- Reaches through a valve seat and lifts the ball off it when a trigger pushes the far end.
- Datum: the seat's ball-side face; distances run away from the ball.
- Ball: 7.94 mm, centre 2.6 mm on the other side of the datum when shut; lifts 2.05 mm.
- Seat: 6 mm bore, 4.5 mm long. 40 L/min flows between pin and bore, and needs at least 15 mm².
- Throat: 8.5 mm, floor at 16 mm, with a 3.2 mm hole onward.
- Sliding seal: O-ring 2.84 x 2.62 in a 7.5 mm bore, 23 to 26.6 mm.
- Guide: 3.0 mm bore, 27.8 to 47 mm.
- Trigger's striker at rest: 51.4 mm, with 0.2 to 0.5 mm of free play.
- Push: 1 kN. Pressure of 345 bar acts outward on the stem and must not eject the pin.
- 50,000 a year.

Two diameters answer two demands. Through the seat the pin is 4 mm, which leaves a 15.7 mm² ring for the water. Through the seal it is 2.95 mm, because pressure pushes back on that area all the time the valve is open: 236 N, against 434 N for a 4 mm stem.

The step between them is a 30° shoulder, 36 mm from the thin end. It stands 1 mm off the throat's floor at rest and can't pass the 3.2 mm hole, so the pin stays in.

At 1 kN the stem carries 146 MPa. Taken as a 50 mm strut of stem diameter with pinned ends, it would buckle at about 2.9 kN. I use 420 stainless, headed from wire, hardened, then ground on the stem for the O-ring. A shallow 3.2 mm cup in the head keeps the ball centred. The 50 mm length leaves 0.35 mm to the striker.

The part in CadQuery (millimetres):

```python
"""Push pin. z = 0 is its thin end, and z runs toward the ball.

SEAT_FACE, THROAT_FLOOR, BALL_AT and PIN_END are places along the valve: they also run toward the ball,
and their zero lies 5 mm from the seat's ball-side face, on the ball's side.
"""

import cadquery as cq
from math import cos, radians, sqrt, tan

SEAT_BORE = 6
SEAT_FACE = -5
THROAT_FLOOR = -21
STEM_HOLE = 3.2
FIT = 0.05
BALL = 7.94
PIN = 4
STEM = 3
PIN_LONG = 50
CUP = 3.2
CUP_SLOPE = 15
CUP_DEEP = CUP / 2 * tan(radians(CUP_SLOPE))
BALL_AT = SEAT_FACE + sqrt(BALL**2 - SEAT_BORE**2) / 2
PIN_END = BALL_AT - BALL / 2 / cos(radians(CUP_SLOPE)) + CUP_DEEP - PIN_LONG
PIN_STEP = THROAT_FLOOR + 1 - PIN_END  # the throat's floor stops the pin being blown out


def section(*points):
    """Half a round piece, from (diameter, z) points."""
    return cq.Workplane("XZ").polyline([(d / 2, z) for d, z in points]).close()


def pin_profile(stock=0.0):
    """Stem, 30 degree shoulder and a head cupped for the ball; the stem carries the grinding stock."""
    stem, slope = STEM - FIT + 2 * stock, 2 * tan(radians(30))
    shoulder = [(d, PIN_STEP + (d - STEM_HOLE) / slope) for d in (stem, PIN)]
    return [(0, 0), (STEM - 0.6, 0), (stem, 0.3 + stock), *shoulder, (PIN, PIN_LONG - 0.4), (CUP, PIN_LONG), (0, PIN_LONG - CUP_DEEP)]


pin = section(*pin_profile()).revolve(360, (0, 0, 0), (0, 1, 0))

result = pin
```
